Behind the front panel of a wall air conditioner is a box with the mains terminals and the main board. Its open side faces the room and needs a cover that only a tool can remove.

From the lower left corner of the box, seen from the front: the box is 75 mm wide and 119 mm high outside, with 2 mm walls. Three bosses with 2.8 mm pilot holes stand outside it, flush with its rim, at (-4, 33), (-4, 83) and (65, -4). Leads pass through two notches in its left wall, open at the rim and 14 mm deep: one from 5 to 17 mm up, the other from 93 to 97 mm up.

The cover goes on last, through an opening in the housing. That opening spans -13 to 78 mm across and -2 to 121 mm up, with an extension down to -12 mm between 55 and 78 mm across. The housing's inner face is about 10 mm in front of the rim.

Inside are 100 V and parts that could overheat. Damp air passes nearby. The count is 300,000 a year.

A cover over mains parts must not feed a fire, so it is moulded in flame-retardant ABS, V0 grade. It is a flat plate, 2 mm thick and as large as the box, with the sprue in its middle and no slides.

Three ears, 10 mm wide, reach out to the bosses and have 4 mm holes. The screws therefore stay outside the box, and no tip comes near live parts. The ears end 9 mm beyond the box at the left and below, so the whole cover passes the housing's opening and its extension.

A lip 3 mm deep and 1.25 mm thick runs round the back and enters the box with 0.25 mm of play a side. It places the cover before the screws go in, stiffens the plate's edge and covers the joint along the rim. Where it crosses the notches, it leaves 11 mm of their depth for the leads. Plate and screw heads take about 5 mm of the 10 mm in front.

CAD program (FreeCAD, mm):

```python
"""Box lid, placed as in the air conditioner: x to the right, z up, the room toward -y.

The box's lower left corner is at x = 303, z = 117, and its rim at y = -192.
"""

import FreeCAD as App
import Part
from FreeCAD import Vector

CLEAR = 4
BOX, BOX_Y, BOX_WALL = (303, 378, 117, 236), (-192, -142), 2
LID_SCREWS = [(299, 150), (299, 200), (368, 113)]


def plate(u0, u1, v0, v1, grow=0):
    return Part.makeBox(
        u1 - u0 + 2 * grow,
        BOX_WALL,
        v1 - v0 + 2 * grow,
        Vector(u0 - grow, BOX_Y[0] - BOX_WALL, v0 - grow),
    )


def to_box(at, grow):
    """A strip from a point beside the box to its wall."""
    return plate(at[0], max(at[0], BOX[0] + 1), at[1], max(at[1], BOX[2] + 1), grow)


def lip_block(inset):
    return Part.makeBox(
        width - 2 * inset,
        3,
        height - 2 * inset,
        Vector(BOX[0] + inset, BOX_Y[0], BOX[2] + inset),
    )


width, height = BOX[1] - BOX[0], BOX[3] - BOX[2]

lid = plate(*BOX)
lid = lid.multiFuse([to_box(at, 5) for at in LID_SCREWS])

lip = lip_block(BOX_WALL + 0.25).cut(lip_block(BOX_WALL + 1.5))
lid = lid.fuse(lip).removeSplitter()

screw_holes = [
    Part.makeCylinder(CLEAR / 2, BOX_WALL, Vector(x, BOX_Y[0], z), Vector(0, -1, 0))
    for x, z in LID_SCREWS
]
lid = lid.cut(screw_holes)

result = lid
Part.show(result)
```
